A wing rib, one in each wing, beside the boom that carries two lift rotors; 300 a year. x is aft from the aircraft's nose, z from the ground.

Wing section here: nose x 593, trailing edge x 909 at z 300, 13% thick, 2° incidence. Passing through or ending in the rib:
- torque tube, 32 across, at x 690, z 313.7;
- boom fittings: 16 x 12 at x 655 and 24 x 5 at x 832, both from z 305 up;
- wiring, at x 759, z 314, in a space 36 x 13, and a connector's ear, 8 x 7, from z 304.3 up, so partly in that space;
- the spar's end tab, 2 x 16, and two spar caps, 10 x 2, at 41% of the chord;
- seven 4 x 4 stringers under the skins;
- a joining strip inside the nose.

With one rotor at full thrust, this rib takes 225 N at the front fitting or 190 N at the rear one. The torque tube reacts it, held also by a block next to the rib.

The openings decide the material. At the wiring the rib is only two strips. The lower one is about 7 mm deep; the upper one narrows to about 3 mm at a stringer's notch. The rear fitting's 190 N acts 62 mm from there: 12 N·m over some 20 mm between the strips, or 600 N in each. In 2 mm plate the upper one sees about 100 MPa, and the strips' own bending comes on top. Plywood has no margin there, so I use 7075, milled with a 1.5 mm cutter and anodised. A laser can leave fine cracks along the edges of this alloy.

The fittings pass through closed slots, with 0.1 mm a side for glue. Metal bears on metal: 225 N over 16 × 2 mm is 7 MPa. The spar ends here in a tab instead of crossing the rib, so no slot cuts it to half depth.

Notches along the edges take caps and stringers flush under the skins. The nose is cut back 4% of the chord for the joining strip, and the rear stops 16 mm before the trailing edge. A small hole near the nose saves weight.

The model, in build123d:

```python
"""Inner boom rib."""

import math
from bisect import bisect
from build123d import *

BOND = 0.1  # glue line under a skin
FIT = 0.1  # glue line a side in slots and seats
THIN = 2
PLATE = 3
RELIEF = 1.6
NOSE_CUT = 0.04
FOIL = {1: ((0, 0), (0, 0.05), (0.17, 0.112), (0.44, 0.0952), (0.66, 0.0578), (1, 0)), -1: ((0, 0), (0, -0.028), (0.07, -0.044), (0.2, -0.044), (0.32, -0.0374), (1, 0))}
SKIN = 0.8
WING_ROOT, WING_BREAK, INCIDENCE = (150, 560, 926, 292, 1), (1450, 681, 865, 322.5, 1), 2
TAIL_ROOT, TAIL_BREAK = (40, 1532, 1794, 336, 1), (430, 1682, 1828, 418, 1)
TAIL_MIDDLE = ((-40, *TAIL_ROOT[1:]), (-20, 1526, 1793, 333, 1), (0, 1524, 1792.5, 332, 1), (20, 1526, 1793, 333, 1), TAIL_ROOT)
WING, TAIL = (WING_ROOT, WING_BREAK, INCIDENCE), (TAIL_ROOT, TAIL_BREAK, 0)
BOOM_Y = 511
BOOM_SCREWS = (655, 832)
SADDLE_TOP = 305
SADDLE_SHOULDER = 289.2
TAB = 16
MAIN_JOINER = (690, 313.7, 28, 24, 1035)  # x, z, outside, inside, length
REAR_JOINER = (800, 306, 16, 12, 700)
SLEEVE_D = {MAIN_JOINER: 32, REAR_JOINER: 18}
SADDLE_PLUG_X = 759
PLUG_EAR = (2, 4, 8, 3.1, 10)
SPAR_SHARE = 0.41
CAP = (10, 2)
HEX = 14  # across the flats of a hardpoint, and between the ribs that hold it
TAIL_RIB_Y = (HEX + THIN) / 2 + FIT
WING_HARDPOINTS = dict(zip(BOOM_SCREWS, ((16, 12), (24, 5))))  # length, and height of the tenons that go through both boom ribs
RIB_Y = (350, BOOM_Y - TAIL_RIB_Y, BOOM_Y + TAIL_RIB_Y, 660)
RIB_MARGIN = 8.5
BOOM_RIB_WAY = (314, 36, 13)
STRINGER, STRINGER_LENGTHS = (4, 3), {"Long": 1278, "Outer": 910, "Inner": 640, "Short": 347}  # square carbon tube and its bore; they part the skins into narrower panels
STRINGERS = {"Long": ((1, 0.13, 154), (1, 0.56, 154), (-1, 0.13, 154)), "Outer": ((1, 0.28, 521), (-1, 0.28, 521)), "Inner": ((1, 0.7, 154), (1, 0.85, 154), (-1, 0.7, 154), (-1, 0.81, 154)),
             "Short": ((-1, 0.235, 154), (-1, 0.56, 154), (-1, 0.56, 521), (-1, 0.56, 946))}


def between(rows, x):
    """The row at x, on a straight line between its neighbours or on from the last two."""
    i = min(max(bisect([r[0] for r in rows], x) - 1, 0), len(rows) - 2)
    t = (x - rows[i][0]) / (rows[i + 1][0] - rows[i][0])
    return tuple(a + (b - a) * t for a, b in zip(rows[i], rows[i + 1]))


def bezier(poles, t):
    n = len(poles) - 1
    return tuple(sum(math.comb(n, i) * t ** i * (1 - t) ** (n - i) * p[k] for i, p in enumerate(poles)) for k in range(len(poles[0])))


def foil(station, incidence, up, out=0.0, steep=1.0, swept=1.0):
    """Poles of one side of an aerofoil on the left, nose first, `out` above the inside of the skin. A skin that rises or sweeps is thicker in this section."""
    y, nose, trail, z, share = station
    chord, rise = trail - nose - SKIN * swept, math.tan(math.radians(incidence))
    moves = ((1, 0), (1, 0.8), (0.2, 1.05), (0, 1), (0, 1), (0, 1))
    points = [(nose + SKIN * swept + u * chord - out * a * swept, v * chord * share + up * out * b * steep) for (u, v), (a, b) in zip(FOIL[up], moves)]
    return [Vector(x, -y, z + h + (trail - x) * rise) for x, h in points]


def foil_edges(poles, back=False):
    edges = [Edge.make_bezier(*poles[:5]), Edge.make_line(*poles[4:])]
    return [Edge.make_line(poles[5], poles[4]), Edge.make_bezier(*poles[4::-1])] if back else edges


def station_at(panel, y):
    return between(TAIL_MIDDLE if panel is TAIL and abs(y) < TAIL_ROOT[0] else panel[:2], abs(y))


def skin_z(panel, x, y, up, out=0.0):
    """Height of the inside of a skin, or of a surface `out` beyond it, at x and y."""
    poles = [tuple(p) for p in foil(station_at(panel, y), panel[2], up, out)]
    return between([bezier(poles[:5], k / 60)[::2] for k in range(61)] + [poles[5][::2]], x)[1]


def rounded(corners, radius):
    """A polygon with rounded corners."""
    face = Face(Wire.make_polygon(corners))
    face = face if face.normal_at().Z > 0 else Face(Wire.make_polygon(corners[::-1]))
    return face.fillet_2d(radius, face.vertices()) if radius else face


def slab(width, height, radius, x=0.0, y=0.0):
    return rounded([(x + a * width / 2, y + b * height / 2) for a, b in ((-1, -1), (1, -1), (1, 1), (-1, 1))], radius)


def disc(d, x=0.0, y=0.0):
    return Face(Wire.make_circle(d / 2, Plane((x, y, 0))))


def lengthwise(y):
    """A rib's plane at y to the left: its x is the aircraft's, its y the height."""
    return Plane.XZ.offset(y)


def wing_point(y, up, share=SPAR_SHARE):
    """On the inside of a wing skin, over the spar or at another share of the chord."""
    _, nose, trail, _, _ = station_at(WING, y)
    x = nose + share * (trail - nose)
    return Vector(x, -y, skin_z(WING, x, y, up))


SPAR_ENDS = (WING_ROOT[0] + PLATE + FIT, 1433)


def spar_plane():
    a, b = (wing_point(y, 1) for y in SPAR_ENDS)
    along = Vector(b.X - a.X, b.Y - a.Y, 0).normalized()
    return Plane((a.X, a.Y, 0), along, along.cross(Vector(0, 0, 1)))


def cap_plane(up, share=SPAR_SHARE, start=SPAR_ENDS[0], thick=CAP[1]):
    """In the middle of the inner end of a spar cap or a stringer: x along it, z square to the skin."""
    a, b = (wing_point(y, up, share) for y in (start, SPAR_ENDS[1]))
    chordwise = Vector(2, 0, skin_z(WING, a.X + 1, -a.Y, up) - skin_z(WING, a.X - 1, -a.Y, up))
    normal = (b - a).cross(chordwise).normalized()
    return Plane(a - normal * up * (thick / 2 + BOND) + (b - a).normalized() * 0.3, b - a, normal)


def stringer_planes(kind):
    return [cap_plane(*row, STRINGER[0]) for row in STRINGERS[kind]]


def flat_on(plane, points):
    """Points of the aircraft, as they lie in a plate's own plane."""
    return [(p.X, p.Y) for p in (plane.to_local_coords(Vector(q)) for q in points)]


def crossing(plane, line):
    """Where a plane's x axis passes through a plate."""
    return line.origin + line.x_dir * ((plane.origin - line.origin).dot(plane.z_dir) / line.x_dir.dot(plane.z_dir))


def rib_face(panel, plane, thick=THIN, stations=None, out=-BOND, trim=16):
    """The aerofoil that a rib fills, in its own plane; it stops `trim` short of the trailing edge."""
    sides, (first, last) = [], stations or panel[:2]
    lean = abs(plane.y_dir.Y - (last[3] - first[3]) / (last[0] - first[0]))
    for up in (1, -1):
        root, tip = (foil(station, panel[2], up, out - thick / 2 * lean) for station in (first, last))
        face = plane.offset(thick / 2)
        poles = [Vector(p) for p in flat_on(plane, [a + (b - a) * ((face.origin - a).dot(face.z_dir) / (b - a).dot(face.z_dir)) for a, b in zip(root, tip)])]
        sides.append(poles[:5] + [poles[5] + (poles[4] - poles[5]).normalized() * trim])
    return Face(Wire([*foil_edges(sides[0]), Edge.make_line(sides[0][5], sides[1][5]), *foil_edges(sides[1], True)]))


def nose_cut(panel, plane):
    """What is cut off a rib's nose to let the joining strip inside the wing's nose pass."""
    _, nose, trail, _, _ = station_at(panel, plane.origin.Y)
    return span(-400, rib_face(panel, plane).bounding_box().min.X + NOSE_CUT * (trail - nose), -400, 400)


def reliefs(face, size):
    """A round relief in each sharp inside corner: the cutter turns in it, and a square tab seats."""
    discs = []
    for wire in face.wires():
        edges = wire.order_edges()
        for before, after in zip(edges, edges[1:] + edges[:1]):
            corner, inward = after.position_at(0), after.tangent_at(0) - before.tangent_at(1)
            if inward.length > 0.8 and not face.is_inside(corner + inward.normalized() * 0.05):
                discs.append(disc(size, *tuple(corner + inward.normalized() * (size / 2 - 0.05))[:2]))
    return discs


def plate(thick, outline, *cutouts, relief=RELIEF):
    """A flat piece about its middle plane. The outline may be several faces that overlap."""
    with BuildPart() as part:
        with BuildSketch() as sketch:
            add(outline)
            for cutout in cutouts:
                add(cutout, mode=Mode.SUBTRACT)
            for corner in reliefs(sketch.face(), relief):
                add(corner, mode=Mode.SUBTRACT)
        extrude(amount=thick / 2, both=True)
    return part.part


def span(x0, x1, y0, y1, radius=0):
    return slab(abs(x1 - x0), abs(y1 - y0), radius, (x0 + x1) / 2, (y0 + y1) / 2)


def mortise(width, height, x, y):
    """The slot that takes a tab of this section."""
    return slab(width + 2 * FIT, height + 2 * FIT, 0, x, y)


def sleeve_holes(*joiners):
    return [disc(SLEEVE_D[joiner] + 2 * FIT, *joiner[:2]) for joiner in joiners]


def strip_notch(plane, strip, up, width, depth, play=0.2):
    """Where a spar cap or a stringer passes through a rib."""
    middle, way = crossing(plane, strip), strip.z_dir * (up * math.copysign(1, strip.z_dir.Z))
    return rounded(flat_on(plane, [middle + strip.y_dir * (a * (width / 2 + play)) + way * b for a, b in ((-1, -depth / 2 - play / 2), (1, -depth / 2 - play / 2), (1, depth + 2), (-1, depth + 2))]), 0)


def cap_notches(plane, play=0.2):
    return [strip_notch(plane, cap_plane(up), up, *CAP, play) for up in (1, -1)]


def stringers_through(plane):
    """Kind, number and skin of the left stringers that pass a rib."""
    return [(kind, k, up) for kind, rows in STRINGERS.items() for k, (up, _, start) in enumerate(rows) if start < -plane.origin.Y < start + STRINGER_LENGTHS[kind]]


def spar_middle(plane):
    return sum(crossing(plane, cap_plane(up)).Z for up in (1, -1)) / 2


def rib_hole(plane, panel, share, length, margin=4.5):
    """An opening for leads, or for lightness, at a share of a rib's chord."""
    y = -plane.origin.Y
    _, nose, trail, _, _ = station_at(panel, y)
    x = nose + share * (trail - nose)
    low, high = max(skin_z(panel, x + d, y, -1) for d in (-length / 2, length / 2)), min(skin_z(panel, x + d, y, 1) for d in (-length / 2, length / 2))
    height = min(round(high - low - 2 * margin), length - 1)
    return slab(length, height, height / 2 - 0.5, *flat_on(plane, [(x, -y, (low + high) / 2)])[0])


def wing_rib(plane, *cutouts, outline=None):
    stringers = [strip_notch(plane, stringer_planes(kind)[k], up, STRINGER[0], STRINGER[0], 0.3) for kind, k, up in stringers_through(plane)]
    return plate(THIN, outline or rib_face(WING, plane), nose_cut(WING, plane), *cap_notches(plane), *stringers, *cutouts)


def wing_hole(plane, share, length):
    return rib_hole(plane, WING, share, length, RIB_MARGIN)


def spar_mortise(plane, y):
    """For the tenon on the end of a spar, at the spar's middle height at y."""
    return mortise(THIN + FIT, TAB, crossing(plane, spar_plane()).X, spar_middle(lengthwise(y)))


def boom_rib(plane, *cutouts):
    """It carries the boom on the hardpoints' tenons, so nothing cuts it to half depth. The socket's ear lies in a notch under the way for the leads."""
    z, length, height = BOOM_RIB_WAY
    ear = mortise(PLUG_EAR[2], PLUG_EAR[4] - PLUG_EAR[3], SADDLE_PLUG_X, SADDLE_PLUG_Z + sum(PLUG_EAR[3:]) / 2)
    tenons = [mortise(*size, x, SADDLE_TOP + size[1] / 2) for x, size in WING_HARDPOINTS.items()]
    return wing_rib(plane, spar_mortise(plane, BOOM_Y), slab(length, height, 5, SADDLE_PLUG_X, z), ear, *tenons, wing_hole(plane, 0.1, 22), *cutouts)


SADDLE_PLUG_Z = SADDLE_SHOULDER + THIN + PLUG_EAR[4]

result = boom_rib(lengthwise(RIB_Y[1]), *sleeve_holes(MAIN_JOINER))
```
